This is the link between the gripper flange at the foot of a sprue picker's arm and the bought tongs. Origin is the middle of the flange's underside, z up.

- Flange: 40 mm wide, four M5 threads on a 24 mm square, screws from below. An M8 socket and three air fittings, up to 10 mm across, stick down on a 10 mm radius, on the axes.
- Tongs: mounting face in the plane x = -15, body beyond it, 40 mm wide, from z = -58 to -115. Two M5 threads at y = ±12, z = -101.5. A 16 mm cap on the body reaches up to z = -48, with its axis at x = -27.
- A 4 mm air tube goes from below the flange, at y = -10, to the top of the tongs, and must cross the part without chafing.

A stuck sprue pulls with 75 N along x at z = -135. 300 a year.

A straight strip at x = -15 would cover the flange screws at x = -12. So the strip starts out at x = -30, slants back at 15° and drops vertically from z = -55.5. Screw heads fit beside the bend, and the tongs' cap stays clear.

It is one piece of 5 mm S235, 40 wide and 110 high, lasered and folded with 4 mm inner radii, then milled, and drilled in a jig. A cross of 10.5 mm slots lets socket and fittings through. The bending peaks at the row of screws next to the bend: 40 - 10.5 - 2 x 5.5 = 18.5 mm. There 75 x 135 N mm gives 131 MPa, against a yield of 235.

Two 5.5 mm holes pierce the slanted part; one takes a grommet for the tube. Near the tip, besides the tongs' holes, are two of 4.5 mm and a pair of M5 threads.

CAD program (CadQuery, mm):

```python
"""Blade."""

import math
import cadquery as cq

CLEARANCE = {3: 3.4, 4: 4.5, 5: 5.5, 6: 6.6}

BLADE_SCREWS = [(-12, -12), (-12, 12), (12, -12), (12, 12)]
LOBE_RING, LOBE_R = 10, 5.25
BLADE_L, BLADE_W, BLADE_T, BLADE_X, BLADE_KINK, BLADE_CRANK, BLADE_R = 110, 40, 5, -15, -55.5, 15, 4
BLADE_HOLES = [(5.5, -12, 8.5), (5.5, 12, 8.5), (4.5, 0, 8.5), (4.5, 0, 19.5)]  # diameter, y, height above the tip
BLADE_THREADS, BLADE_TIE_Z = [(y, 29.5 - BLADE_L) for y in (-5, 5)], -31
BLADE_TIE_WAY = (-math.cos(math.radians(BLADE_CRANK)), 0, -math.sin(math.radians(BLADE_CRANK)))
LEAD_HOLE = 5.5

BLADE_TIE_X = BLADE_X + (BLADE_KINK - BLADE_TIE_Z) * math.tan(math.radians(BLADE_CRANK))
BLADE_TIES = [(-10, 0), (10, 0)]

half, elbow = BLADE_W / 2, BLADE_X + BLADE_KINK * math.tan(math.radians(BLADE_CRANK))

# The bent sheet: outer and inner corners of its two bends
outer_elbow, outer_kink = (elbow, 0), (BLADE_X, BLADE_KINK)
inner_elbow = (elbow + BLADE_T * math.tan(math.radians(45 + BLADE_CRANK / 2)), -BLADE_T)
inner_kink = (BLADE_X + BLADE_T, BLADE_KINK + BLADE_T * math.tan(math.radians(BLADE_CRANK / 2)))

blade = (
    cq.Workplane("XZ")
    .polyline([
        (half, 0), outer_elbow, outer_kink, (BLADE_X, -BLADE_L),
        (BLADE_X + BLADE_T, -BLADE_L), inner_kink, inner_elbow, (half, -BLADE_T),
    ])
    .close()
    .extrude(half, both=True)
)
for (x, z), radius in [
    (outer_elbow, BLADE_R + BLADE_T),
    (inner_elbow, BLADE_R),
    (outer_kink, BLADE_R),
    (inner_kink, BLADE_R + BLADE_T),
]:
    blade = blade.edges("|Y").edges(cq.selectors.NearestToPointSelector((x, 0, z))).fillet(radius)

# Rounded corners at the tip and at the front of the flange
blade = blade.faces("<Z").edges("|X").fillet(5)
blade = blade.faces(">X").edges("|Z").fillet(4)

# Cross-shaped opening in the flange
slot_length = 2 * (LOBE_RING + LOBE_R)
cross = (
    cq.Workplane("XY")
    .slot2D(slot_length, 2 * LOBE_R)
    .extrude(-BLADE_T)
    .union(cq.Workplane("XY").slot2D(slot_length, 2 * LOBE_R, 90).extrude(-BLADE_T))
    .edges("|Z")
    .edges(cq.selectors.BoxSelector((-6, -6, -BLADE_T - 1), (6, 6, 1)))
    .fillet(4)
)
blade = blade.cut(cross)

# Holes
blade = (
    blade.copyWorkplane(cq.Workplane("XY"))
    .pushPoints(BLADE_SCREWS)
    .hole(CLEARANCE[5], BLADE_T)
)
back = cq.Workplane("YZ", origin=(BLADE_X, 0, 0))
for diameter, y, z in BLADE_HOLES:
    blade = blade.copyWorkplane(back).pushPoints([(y, z - BLADE_L)]).circle(diameter / 2).cutBlind(BLADE_T)
blade = blade.copyWorkplane(back).pushPoints(BLADE_THREADS).circle(5 / 2).cutBlind(BLADE_T)

tie_plane = cq.Plane(origin=(BLADE_TIE_X, 0, BLADE_TIE_Z), xDir=(0, 1, 0), normal=BLADE_TIE_WAY)
blade = (
    blade.copyWorkplane(cq.Workplane(tie_plane))
    .pushPoints(BLADE_TIES)
    .hole(LEAD_HOLE, BLADE_T + 1)
)

result = blade
```
